After switching off, the user lets air into our turbomolecular pump by turning a knob by hand. Please design the metal stem that this knob sits on. It closes the port during pumping and opens it within one turn.

The port is in the side of the aluminium base. From its spot face, 15.5 mm across, there is a recess of 13.4 mm, 1.15 deep, with a 10 × 1.5 O-ring, then a G 1/8 thread (pitch 0.907), 14 mm deep. Behind it lies the vacuum. Air presses on the closed stem with about 14 N (0.1 N/mm² × 141 mm²).

The nylon knob is 27 mm across. Its hub is 12 mm across, with a blind bore of 6.9 mm, 7 deep, and is pressed on.

Air must enter slowly and evenly, because the pump's stator blades are only 0.76 mm sheet. Volume: 1,500 a year.

One turn must open a tight port, yet admit only a thin stream of air. The stem does both with a shoulder and a drilling.

The 15 mm collar squeezes the O-ring by 0.35 mm and stops on the metal round its recess. One turn back lifts it 0.907 mm, so the ring is free and air passes under the collar.

Air then enters a 1.5 mm cross-hole in the relief above the thread and runs down a 2.5 mm bore to the stem's end. The two mouths of the cross-hole are the throttle: 2 × 1.8 mm² × about 0.2 l/s per mm² gives about 0.7 l/s. Thread clearance alone would leave the flow to chance.

I turn the stem from stainless 304L, which takes repeated turning in an aluminium thread without wearing itself. A 12 mm neck holds the knob 11 mm off the seat, with room for fingertips behind it. The 7 mm end is 0.1 mm over the knob's bore, for the press fit.

The part in OpenSCAD (millimetres):

```openscad
// Vent stem.

$fn = 96;

G18 = 9.73;
COLLAR_D = 15;
TAIL_L = 12;
RELIEF_D = 8.2;
RELIEF_W = 2;
STEM_D = 12;
KNOB_Z = 11;
KNURL_D = 7;
KNURL_L = 6.5;
VENT_BORE = 2.5;
VENT_HOLE = 1.5;
TAIL_CHAMFER = 0.7;
KNURL_CHAMFER = 0.3;
eps = 0.01;

// A hole down from z = 0 that ends in the drill's point.
module drilled(d, depth, tip = 140) {
    rotate_extrude()
        polygon([
            [0, eps],
            [0, -depth - d / 2 * tan(90 - tip / 2)],
            [d / 2, -depth],
            [d / 2, eps]
        ]);
}

PORT_TAIL = [
    [0, -TAIL_L],
    [G18 / 2 - TAIL_CHAMFER, -TAIL_L],
    [G18 / 2, -TAIL_L + TAIL_CHAMFER],
    [G18 / 2, -RELIEF_W],
    [RELIEF_D / 2, -RELIEF_W],
    [RELIEF_D / 2, 0],
    [COLLAR_D / 2, 0]
];

top = KNOB_Z + KNURL_L;

difference() {
    rotate_extrude()
        polygon(concat(PORT_TAIL, [
            [COLLAR_D / 2, 2],
            [STEM_D / 2, 2],
            [STEM_D / 2, KNOB_Z],
            [KNURL_D / 2, KNOB_Z],
            [KNURL_D / 2, top - KNURL_CHAMFER],
            [KNURL_D / 2 - KNURL_CHAMFER, top],
            [0, top]
        ]));

    translate([0, 0, -TAIL_L])
        rotate([180, 0, 0])
            drilled(VENT_BORE, TAIL_L);

    translate([0, 0, -RELIEF_W / 2])
        rotate([0, 90, 0])
            cylinder(d = VENT_HOLE, h = G18, center = true);
}
```
